Rear wall of a four-channel battery tester, 480 a year. Sizes in mm from the case's centreline and underside.

- Case: walls 425 apart inside, floor's top at 1.5, lid's underside at 128.5. M3 screws enter through the walls 16 from the rear face, at heights 22 and 108.
- Plugs: the channels lie at x -166, -79, 8 and 95. Each needs clear openings from height 15.5: 39 x 15 at 21 left of that line, 10 x 13 at 6.5 right and 17 x 15 at 23 right.
- Two copper bars at 200 V, 12 x 5, pass out at x 158 and 184, centred 20.5 up. Keep metal at least 6 away. An insulating plate closes the rest, with an M3 screw at x 171, height 40.5.
- A guard over the bars: M3 screws at x 139.5 and 202.5, height 74.
- Mains inlet: opening 27.4 x 19.8 at x 105, height 100.
- Earth: two M6 studs with flanges of 14 are welded on after folding, both at height 62: inside at x 118 for the inlet's earth, outside at x 95 for the rack's. The sheet stays whole and flat there.

Cooling air, 150 m³/h, leaves here. No finger may enter. The case is earthed through this wall.

All plugs, both bars and the outgoing air pass this wall, so the openings set the layout. Plugs and bars take the lower edge, at board level, and the air gets what is left above.

- **Sheet:** 1.5 mm galvanised steel, punched and folded. Its bare zinc carries the earth from the two welded studs to the case.
- **Edges:** all four are folded inward, 24 mm at the sides and 16 mm at top and bottom. The side flanges hold four M3 threads in drawn collars, so the wall is fixed from outside.
- **Bars:** one window of 51 x 18 mm serves both. It keeps the metal (51 - 38) / 2 = 6.5 mm from them at the sides, and (18 - 5) / 2 = 6.5 mm above and below.
- **Air:** 70 slots of 5 x 29 mm open 10,150 mm², so the air leaves at 0.0417 / 0.01015 = 4.1 m/s. A finger does not pass 5 mm.
- **Guard:** its two M3 threads are collars drawn inward, which leaves the outside flat.

CAD program (build123d, mm):

```python
"""Tester rear."""

from collections import namedtuple
from math import copysign
from build123d import *

Exhaust = namedtuple("Exhaust", "high columns rows middle")  # a field of upright slots
CASE_T = 1.5
CLEAR = {3: 3.4, 4: 4.5, 5: 5.5, 6: 6.6, 8: 9}
COLLAR_H = {3: 1.3, 5: 2}
CASE_W, TESTER_H = 428, 130
CASE_IN = CASE_W - 2 * CASE_T
END_LIP = 24
LID_LIP = 16
END_SCREW = 16
END_CORNER = 4.5
END_SCREW_RISE = 22
EXHAUST_W, EXHAUST_PITCH, EXHAUST_WEB = 5, 8, 4
TESTER_EXHAUST = Exhaust(29, 35, 2, (-60, 87))
FILM_T = 0.5
BEARER_H = 12
BOARD_T = 2
BOARD_Z = CASE_T + FILM_T + BEARER_H
BOARD_TOP = BOARD_Z + BOARD_T
CHANNEL_XS = tuple(-166 + 87 * k for k in range(4))
BATTERY_PORT, SENSE_PORT, LINK_PORT = (-21, 39, 15), (6.5, 10, 13), (23, 17, 15)  # windows for a channel's plugs: x, wide, high
BAR_T = 5
BAR_XS = (158, 184)
BAR_SEAT = 2
BAR_Z = BOARD_TOP + BAR_SEAT
BUSHING_X = sum(BAR_XS) / 2
BUSHING_Z = BAR_Z + BAR_T / 2
BUSHING_SCREW = 20
BUSHING_WINDOW = (51, 18)
HOOD_Z = 4
HOOD_SCREW = (31.5, 70)
INLET_HOLE = (27.4, 19.8)
INLET_AT = (105, 100)
X, Y, Z = Vector(1, 0, 0), Vector(0, 1, 0), Vector(0, 0, 1)
CUT = Mode.SUBTRACT
CENTRE = [(0, 0)]


def grid(nu, nv, du, dv, at=(0, 0)):
    return [(at[0] + (i - (nu - 1) / 2) * du, at[1] + (k - (nv - 1) / 2) * dv) for i in range(nu) for k in range(nv)]


def outline(*corners):
    """A polygon of (u, v) corners; (u, v, radius) rounds one."""
    with BuildSketch() as sketch:
        Polygon(*[c[:2] for c in corners], align=None)
        for c in corners:
            if len(c) > 2:
                fillet(sketch.vertices().sort_by_distance((*c[:2], 0))[0], c[2])
    return sketch.sketch


def repeated(sketch, points):
    return Sketch([sketch.face().moved(Pos(*p)) for p in points])


def discs(d, points=CENTRE):
    with BuildSketch() as sketch:
        Circle(d / 2)
    return repeated(sketch.sketch, points)


def rects(wide, high, points=CENTRE, r=0):
    with BuildSketch() as sketch:
        RectangleRounded(wide, high, r) if r else Rectangle(wide, high)
    return repeated(sketch.sketch, points)


def folded(t, *corners):
    """Section of sheet that lies to the left of the corners; inner radius t, or a corner's third number."""
    points = [Vector(*c[:2]) for c in corners]
    lefts = [Z.cross((b - a).normalized()) for a, b in zip(points, points[1:])]
    near, far = [], []
    for c, p, before, after in zip(corners, points, lefts[:1] + lefts, lefts + lefts[-1:]):
        q = p + (before + after) * (t / (1 + before.dot(after)))
        r, turn = c[2] if len(c) > 2 else t, before.cross(after).Z
        radii = ((), ()) if abs(turn) < 1e-9 else ((r + t,), (r,)) if turn > 0 else ((r,), (r + t,))
        near.append((p.X, p.Y, *radii[0]))
        far.append((q.X, q.Y, *radii[1]))
    return outline(*near, *far[::-1])


def exhaust_slots(field):
    return rects(EXHAUST_W, field.high, grid(field.columns, field.rows, EXHAUST_PITCH, field.high + EXHAUST_WEB, field.middle))


def prism(sketch, axis, start, end, mode=Mode.ADD):
    """Extrudes along an axis; the sketch is in (y, z), (x, z) or (x, y)."""
    low, high = sorted((start, end))
    plane = {"x": Plane.YZ.offset(low), "y": Plane.XZ.offset(-high), "z": Plane.XY.offset(low)}[axis]
    extrude(plane * sketch, amount=high - low, dir=plane.z_dir, mode=mode)


def holes(d, points, axis, start, end):
    prism(discs(d, points), axis, start, end, CUT)


def tapped_collars(points, axis, face, back, d=5):
    """Threads in collars that are drawn out of the sheet's back"""
    top = back + copysign(COLLAR_H[d], back - face)
    prism(discs(d + abs(back - face), points), axis, back, top)
    holes(d, points, axis, face, top)


def flange_collars(points, wide):
    """M3, in both side flanges of a case's panel."""
    for side in (-1, 1):
        tapped_collars(points, "x", side * wide / 2, side * (wide / 2 - CASE_T), 3)


def pan(plane, wide, long, t, sides=None, ends=None, far_end=None):
    """Sheet with its outside on the plane and flanges of (height, length) along its normal."""
    bend = 2 * t
    extrude(plane * rects(wide - 2 * bend * bool(sides), long - 2 * bend * bool(ends)), amount=t)
    for turn, reach, flange in ((0, wide, sides), (180, wide, sides), (270, long, ends), (90, long, far_end or ends)):
        if flange:
            section = folded(t, (reach / 2 - 2 * bend, 0), (reach / 2, 0), (reach / 2, flange[0]))
            extrude(plane.location * Rot(Z=turn) * Rot(X=90) * section, amount=flange[1] / 2, both=True)


def facing(normal, origin=(0, 0, 0)):
    return Plane(origin, x_dir=Y if normal.X else X, z_dir=normal)


BUSHING_SCREWS = [(BUSHING_X, BUSHING_Z + BUSHING_SCREW)]
HOOD_SCREWS = grid(2, 1, 2 * HOOD_SCREW[0], 0, (BUSHING_X, HOOD_Z + HOOD_SCREW[1]))


def end_screws(y):
    return [(y, END_SCREW_RISE), (y, TESTER_H - END_SCREW_RISE)]


def case_end(inward, high, lips=True):
    """A front or rear panel, its face at y = 0; its flanges lie inside tray and lid."""
    tall = high - 2 * CASE_T
    with BuildPart() as end:
        pan(facing(inward, (0, 0, high / 2)), CASE_IN, tall if lips else high, CASE_T, sides=(END_LIP, tall - 2 * END_CORNER), ends=(LID_LIP, CASE_IN - 2 * END_CORNER) if lips else None)
    return end.part


def rear_openings(y, windows, exhaust):
    """For the boards' plugs, the bars and the air, in a rear wall whose face is at y."""
    for x, wide, tall in windows:
        prism(rects(wide, tall, [(x, BOARD_TOP + tall / 2 - 0.5)]), "y", y - CASE_T, y, CUT)
    prism(rects(*BUSHING_WINDOW, [(BUSHING_X, BUSHING_Z)]), "y", y - CASE_T, y, CUT)
    holes(CLEAR[3], BUSHING_SCREWS, "y", y - CASE_T, y)
    prism(exhaust_slots(exhaust), "y", y - CASE_T, y, CUT)


with BuildPart() as rear:
    add(case_end(-Y, TESTER_H))
    rear_openings(0, [(x + at, *size) for x in CHANNEL_XS for at, *size in (BATTERY_PORT, SENSE_PORT, LINK_PORT)], TESTER_EXHAUST)
    flange_collars(end_screws(-END_SCREW), CASE_IN)
    prism(rects(*INLET_HOLE, [INLET_AT]), "y", -CASE_T, 0, CUT)
    tapped_collars(HOOD_SCREWS, "y", 0, -CASE_T, 3)

result = rear.part
```
